- Leads air down the back of an incubator's wall, from two fans over a 600 W heater to the outlets.
- Datum: centre of the duct's open side on its gasket, x right, z up, y away from the wall.
- M4 studs: (±132, ±135).
- Fans: 80 mm square at x = ±70, z = 99, reaching y = 23.
- Heat shield under the fans: 232 mm wide, at z = 53, reaching y = 49.
- Outlets: x ±104, z −142 to −65.
- Heater, put in from the right: fins 30 × 56 mm, 219 mm long; M4 screws 84 mm apart.
- Two thermal switches with 16 mm caps and screws 24 mm apart: one in the air from the chamber, one behind the heater.
- Air probe (M6), 12 mm cable grommet, M4 earth stud.
- A rear panel stands at y = 136.
- The cut-out trips at 120 °C; 400 a year.

The duct is a box with one open side. I cut and fold it from 1.52 mm aluminium 5052 and leave it bare, as it is hidden and hot.

It is 240 mm wide, which leaves 8 mm beside each fan, and 310 mm high, to span fans and outlets. At 72 mm deep it leaves 47 mm behind the fans for the air to turn, and 11 mm behind the heater's fins. The heat shield narrows the air's way down to 22 mm.

The heater's window, 34 × 62 mm, is in the right side at z = −27, between fans and outlets. The cut-out sits below it at z = −102, and the other switch at z = 93, above the heater. Probe and grommet go through the left side, away from the mains terminals.

Flanges on the left and right take the studs; top and bottom end on the gasket. The four walls fold up separately from the back, so the corners between them stay open and must be filled with sealant.

The part in CadQuery (millimetres):

```python
"""Duct."""

import cadquery as cq

THIN = 1.52
HEAVY = 3.42
M4_CLEAR = 4.5
CLINCH_HOLE = 5.4
GASKET_T = 2
WALL_Y = 200
DUCT_Z, DUCT, DUCT_STUD, DUCT_MID, PROBE_Z, GROMMET_Z = 387, (240, 310, 72), (132, 135), 240, 468, 500
HEATER_AT = (250, 360)
HEATER_WINDOW = (34, 62)
HEATER_SCREW = 42
CUTOUT_Z, THERMOSTAT_Z, CUTOUT_D, CUTOUT_SCREW = 285, 480, 16, 12  # in the air behind the heater, and in that from the chamber
DUCT_RELIEF = 2 * THIN + 0.3
WALL_BACK = WALL_Y + HEAVY
DUCT_Y = WALL_BACK + GASKET_T
DUCT_EARTH_Z = 315
SIDES = (-1, 1)


def four(x, y):
    return [(i * x, j * y) for i in SIDES for j in SIDES]


def holes(body, plane, points, d, depth=8):
    return body.copyWorkplane(plane).pushPoints(points).hole(d, depth)


x, z, depth = DUCT[0] / 2, DUCT[1] / 2, DUCT[2]
toe, mid, heater = DUCT_STUD[0] + 8, DUCT_MID - DUCT_Y, (HEATER_AT[0] - DUCT_Y, HEATER_AT[1] - DUCT_Z)

# Back, sides and flanges
hat = (
    cq.Workplane("XY", origin=(0, 0, DUCT_RELIEF - z))
    .polyline([
        (toe, THIN), (x, THIN), (x, depth), (-x, depth), (-x, THIN), (-toe, THIN),
        (-toe, 0), (THIN - x, 0), (THIN - x, depth - THIN), (x - THIN, depth - THIN), (x - THIN, 0), (toe, 0),
    ])
    .close()
    .extrude(2 * (z - DUCT_RELIEF))
)
# Inside radii of the bends, then outside radii
hat = (
    hat.edges("|Z")
    .edges(cq.selectors.BoxSelector((-x - 1, THIN / 2, -1), (x + 1, depth - THIN / 2, 1)))
    .fillet(THIN)
)
hat = (
    hat.edges("|Z")
    .edges(cq.selectors.BoxSelector((-x - 1, -1, -1), (x + 1, depth + 1, 1)))
    .edges("<Y or >Y")
    .fillet(2 * THIN)
)

# Back, top and bottom
tray = (
    cq.Workplane("YZ", origin=(DUCT_RELIEF - x, 0, 0))
    .polyline([
        (0, -z), (depth, -z), (depth, z), (0, z),
        (0, z - THIN), (depth - THIN, z - THIN), (depth - THIN, THIN - z), (0, THIN - z),
    ])
    .close()
    .extrude(2 * (x - DUCT_RELIEF))
)
tray = tray.edges("|X").edges(">>Y[-2]").fillet(THIN)
tray = tray.edges("|X").edges(">Y").fillet(2 * THIN)

p = hat.union(tray)

foot = cq.Workplane("XZ")
right = cq.Workplane("YZ", origin=(x, 0, 0))
left = cq.Workplane("YZ", origin=(THIN - x, 0, 0))  # inner face of the left side

p = holes(p, foot, four(*DUCT_STUD), M4_CLEAR)
window = right.center(*heater).rect(*HEATER_WINDOW).extrude(-THIN).edges("|X").fillet(2)
p = p.cut(window)
p = holes(p, right, [(heater[0], heater[1] + s * HEATER_SCREW) for s in SIDES], CLINCH_HOLE)
for height in (CUTOUT_Z - DUCT_Z, THERMOSTAT_Z - DUCT_Z):
    p = holes(p, right, [(mid, height)], CUTOUT_D + 0.4)
    p = holes(p, right, [(mid, height + s * CUTOUT_SCREW) for s in SIDES], 2.2)
p = holes(p, foot, [(DUCT_STUD[0], DUCT_EARTH_Z - DUCT_Z)], 4)
p = holes(p, left, [(mid, PROBE_Z - DUCT_Z)], 6.4)
p = holes(p, left, [(mid + 8, GROMMET_Z - DUCT_Z)], 12)

result = p
```
